A robot vacuum cleaner needs a top surface that each retail chain can have in its own version, so it must lift off without harm to the body; 50,000 are needed a year. It lies on a flat deck, inside a rim of 133.3 mm radius and 3 mm height round the rear half, while in front a bumper lip of 137.5 mm radius comes back by 4 mm. Measured from the deck's centre, a key panel 16 mm wide and 31 mm long, with round ends, stands 3.7 mm above the deck at 108 mm forward, with a flange level with the deck that this part must hold down, and a 3 mm hole at 26 mm right and 108 mm forward must stay open to the outside; the deck also has openings up to 24 mm wide and 43 mm long, over which a hand may press with 50 N.

The bumper decides the radius: pushed back, its lip comes to 133.5 mm at the nose, so the disc gets 133 mm. That also leaves 0.3 mm to the rim.

It is moulded in PC-ABS, 3.5 mm thick, so its face lies 0.5 mm above the rim and 0.2 mm under the key panel. Over a 24 mm opening, 50 N on a strip 43 mm wide gives about 3.5 MPa.

Thin double-sided tape holds it, so no screw shows. A notch 4 mm wide and 1.2 mm deep in the rear edge takes a blade to lift it. In the notch alone the blade would find no hold: the plate lies flat on the deck, and the rim, 1.5 mm behind the notch's wall, keeps the blade too steep to slide under. So the underside has a pocket at the notch, 5 mm wide, 1.5 mm high and reaching 3 mm further in, kept free of tape. A blade 3 mm wide with a hooked tip, 1 mm deep in all and 1 mm high, goes down the notch, catches under the plate and pulls it straight up; levering on the rim would mark the body. The pocket is wider than the notch, so that the mould's halves meet between them on a flat face. The slot for the key panel has 0.15 mm of play all round at its foot and covers the panel's flange. A 2 mm hole meets the one in the deck. The outer edge leans 1.5° for the mould and has a 0.8 mm radius on top.

The model, in OpenSCAD:

```openscad
// Top plate. z = 0 is the floor that the robot stands on, 65.5 mm below the deck; +y is forward, +x the robot's right.

$fn = 96;
EPS = 0.01;

PLATE_R = 133;
PLATE_TOP = 69;
DECK_TOP = 65.5;
PANEL_Y = 108;
PANEL_W = 16;
KEY_PITCH = 15;
PINHOLE = [26, 108];
PINHOLE_D = 2;
PRY_NOTCH = [4, 1.2];
PRY_POCKET = [5, 3, 1.5];  // under the notch: width, reach beyond the notch's wall, height
PLATE_DRAFT = 1.5;  // degrees
EDGE_R = 0.8;
CORNER_R = 0.5;

KEY_Y = [PANEL_Y - KEY_PITCH / 2, PANEL_Y + KEY_PITCH / 2];


// The centres of a rectangle's rounded corners.
function corners(x0, x1, y0, y1, r) =
    [for (x = [x0 + r, x1 - r], y = [y0 + r, y1 - r]) [x, y]];


// A cutter around the points, r wide at the deck and narrowing upwards by the draft.
module sink(points, r, end, draft) {
    hull()
        for (p = points)
            translate([p[0], p[1], DECK_TOP - EPS])
                cylinder(h = end - DECK_TOP + EPS,
                         r1 = r + EPS * tan(draft),
                         r2 = r - (end - DECK_TOP) * tan(draft));
}


module disc() {
    edge_z = PLATE_TOP - EDGE_R;
    edge_x = PLATE_R - (edge_z - DECK_TOP) * tan(PLATE_DRAFT) - EDGE_R / cos(PLATE_DRAFT);
    steps = 16;
    rotate_extrude($fn = 360)
        polygon(concat(
            [[0, DECK_TOP], [PLATE_R, DECK_TOP]],
            [for (i = [0 : steps])
                let (a = PLATE_DRAFT + (90 - PLATE_DRAFT) * i / steps)
                [edge_x + EDGE_R * cos(a), edge_z + EDGE_R * sin(a)]],
            [[0, PLATE_TOP]]
        ));
}


difference() {
    disc();

    sink([[0, KEY_Y[0]], [0, KEY_Y[1]]], PANEL_W / 2 + 0.15, PLATE_TOP + EPS, -1);
    sink([PINHOLE], PINHOLE_D / 2, PLATE_TOP + EPS, -1);

    // lets a blade down to the plate's foot
    sink(corners(-PRY_NOTCH[0] / 2, PRY_NOTCH[0] / 2,
                 -PLATE_R - 1, PRY_NOTCH[1] - PLATE_R, CORNER_R),
         CORNER_R, PLATE_TOP + EPS, -1);

    // here the blade's hooked tip catches under the plate; no tape
    sink(corners(-PRY_POCKET[0] / 2, PRY_POCKET[0] / 2,
                 -PLATE_R - 1, PRY_NOTCH[1] + PRY_POCKET[1] - PLATE_R, CORNER_R),
         CORNER_R, DECK_TOP + PRY_POCKET[2], 3.5);
}
```
